- Lower, replaceable forming tool of crimping pliers for three open-barrel terminals; 50,000 a year.
- Datum: the jaw pivot, x along the seat, y toward the upper die.
- Seat: the edges of two 2.5 mm plates, 5.2 mm apart, at y = −7, flat from x = −42 to −15.4. The root beyond curves up at 4 mm radius. The plates' nose is rounded at 2.2 mm radius about (−42, −9.2), and a straight flank joins it to a back corner of 5 mm radius about (−31.2, −14.1).
- An M4 screw crosses the plates at (−29.5, −12.5). It may locate the die but not carry the crimp.
- The upper die's flat lands stop at y = −3.5. Its cavities are centred at x = −40.7, −31.6 and −21, and are 6.2, 7.2 and 8.8 mm wide at the lands.
- Terminals must rest at y = −1.3, on faces 4.8, 5.8 and 7.4 mm wide.
- Load: 5 kN at x = −21; up to 15.5 kN if a solid object is crushed.

Three punches, a bar and a tang in one small piece suit investment casting. I choose 42CrMo4, hardened to about 50 HRC, with the screw hole reamed and the seats ground.

The bar is 31.5 mm long and 10.2 mm wide, flush with the plates. Its shoulders sit on about 26 mm of both plate edges. A load at x = −21 is only 5 mm from the end of that seat, so it bears on about 3 × 5 = 15 mm. There 15.5 kN is 15,500/(15 × 5), about 210 MPa on average, and twice that, about 410 MPa, at the end. The hardened die bears this; the plates' C45 must be hardened too, as it yields at about 340 MPa when only normalised. The screw stays out of the load path.

Each punch stands 2.2 mm above the lands with 83-degree flanks. It is 0.55 mm wider at its foot than its top, which leaves about 0.42 mm a side inside the upper die there. Edges are rounded 0.5 mm.

The 5 mm tang slips between the plates and has a close 4.1 mm hole. It is relieved 0.3 mm a side next to the seat, so the grinding wheel can run out.

The part in FreeCAD (millimetres):

```python
"""Punch die."""

from math import acos, atan2, cos, hypot, radians, sin, tan

import FreeCAD as App
import Part
from FreeCAD import Vector

PLATE, GAP = 2.5, 5.2
FACE = GAP / 2 + PLATE
PLAY = 0.1
FRAME_TILT = 15
DIE_TIP, DIE_HEEL, LAND_R, SHOULDER_R = -46, -14.5, 0.5, 1.5
PUNCH_TOP = -1.3
LAND = -3.5
PUNCH_SEAT = -7
CAVITIES = [(-40.7, 4.8, 2.0, 2.6), (-31.6, 5.8, 2.3, 2.9), (-21, 7.4, 3.2, 3.9)]  # 0.5-1, 1.5-2.5 and 4-6 mm2: place, width, height on wire and on insulation
NEST_FLARE = 0.55
PUNCH_FLANK = 83
SCREW_X, SCREW_IN, SCREW_D = -29.5, 5.5, 4
SCREW_FIT = SCREW_D + PLAY
DIE_TANG_T = 5
DIE_TANG = [(-18, 0), (-18, 2.5), (-27.5, 10.5)]  # along the seat and in from it
TANG_ROOT, RELIEF_W, RELIEF_H = 0.4, 2.6, 0.3  # run-out for the grinding wheel
BACK_Y = -26.7
NOSE_X, NOSE_Y, NOSE_R = -42, PUNCH_SEAT - 2.2, 2.2
BACK_X, BACK_R = -26.5, 5  # the frame's back corner, before the tilt


def upright_edges(shape, x_min, x_max, y_min, y_max):
    """The edges along Z that stand within the given limits."""
    edges = []
    for edge in shape.Edges:
        centre = edge.CenterOfMass
        if (
            abs(edge.tangentAt(edge.FirstParameter).z) > 0.999
            and x_min < centre.x < x_max
            and y_min < centre.y < y_max
        ):
            edges.append(edge)
    return edges


def die_bar(seat):
    """The die's solid bar from its shoulders to its lands, without the punches."""
    bar = Part.makeBox(DIE_HEEL - DIE_TIP, LAND - seat, 2 * FACE, Vector(DIE_TIP, seat, -FACE))
    bar = bar.makeFillet(LAND_R, upright_edges(bar, DIE_TIP - 1, DIE_HEEL + 1, LAND - 0.1, LAND + 0.1))
    return bar.makeFillet(SHOULDER_R, upright_edges(bar, DIE_TIP - 1, DIE_HEEL + 1, seat - 0.1, seat + 0.1))


def die_tang(seat):
    """The tang lies between its plates and follows their nose."""
    # The nose's straight flank touches the nose and the frame's back corner
    tilt = radians(FRAME_TILT)
    dx = BACK_X * cos(tilt) + (BACK_Y + BACK_R) * sin(tilt) - NOSE_X
    dy = -BACK_X * sin(tilt) + (BACK_Y + BACK_R) * cos(tilt) - NOSE_Y
    out = atan2(dy, dx) - acos((NOSE_R - BACK_R) / hypot(dx, dy))
    end_y = seat - DIE_TANG[-1][1]
    end_x = NOSE_X + (NOSE_R - (end_y - NOSE_Y) * sin(out)) / cos(out)

    z = -DIE_TANG_T / 2
    nose_start = Vector(NOSE_X + NOSE_R * cos(out), NOSE_Y + NOSE_R * sin(out), z)
    nose_end = Vector(NOSE_X, seat, z)
    flanks = Part.makePolygon(
        [nose_end]
        + [Vector(x, seat - y, z) for x, y in DIE_TANG]
        + [Vector(end_x, end_y, z), nose_start]
    )
    nose = Part.Arc(nose_start, Vector(NOSE_X - NOSE_R, NOSE_Y, z), nose_end).toShape()
    tang = Part.Face(Part.Wire(flanks.Edges + [nose])).extrude(Vector(0, 0, DIE_TANG_T))
    screw = Part.makeCylinder(SCREW_FIT / 2, DIE_TANG_T + 2, Vector(SCREW_X, seat - SCREW_IN, z - 1))
    root = Part.makeBox(
        DIE_HEEL - DIE_TIP - 2 * SHOULDER_R,
        TANG_ROOT,
        DIE_TANG_T,
        Vector(DIE_TIP + SHOULDER_R, seat - TANG_ROOT, z),
    )
    reliefs = [
        Part.makeBox(
            DIE_HEEL - DIE_TIP,
            2 * RELIEF_W,
            2,
            Vector(DIE_TIP, seat - RELIEF_W, side * (DIE_TANG_T / 2 - RELIEF_H + 1) - 1),
        )
        for side in (1, -1)
    ]
    return tang.cut(screw).fuse(root).removeSplitter().cut(reliefs)


punches = []
for x, width, *_ in CAVITIES:
    half = (width + NEST_FLARE) / 2
    top = half - (PUNCH_TOP - LAND) / tan(radians(PUNCH_FLANK))
    outline = Part.makePolygon([
        Vector(x - half, LAND, -FACE),
        Vector(x + half, LAND, -FACE),
        Vector(x + top, PUNCH_TOP, -FACE),
        Vector(x - top, PUNCH_TOP, -FACE),
        Vector(x - half, LAND, -FACE),
    ])
    punches.append(Part.Face(outline).extrude(Vector(0, 0, 2 * FACE)))
part = die_bar(PUNCH_SEAT).multiFuse(punches).removeSplitter()

# The punches' tips and roots, without the ends of the bar
part = part.makeFillet(
    LAND_R,
    upright_edges(part, DIE_TIP + 1, DIE_HEEL - 1, LAND - 0.1, PUNCH_TOP + 0.1),
)

result = part.fuse(die_tang(PUNCH_SEAT)).removeSplitter()
Part.show(result)
```
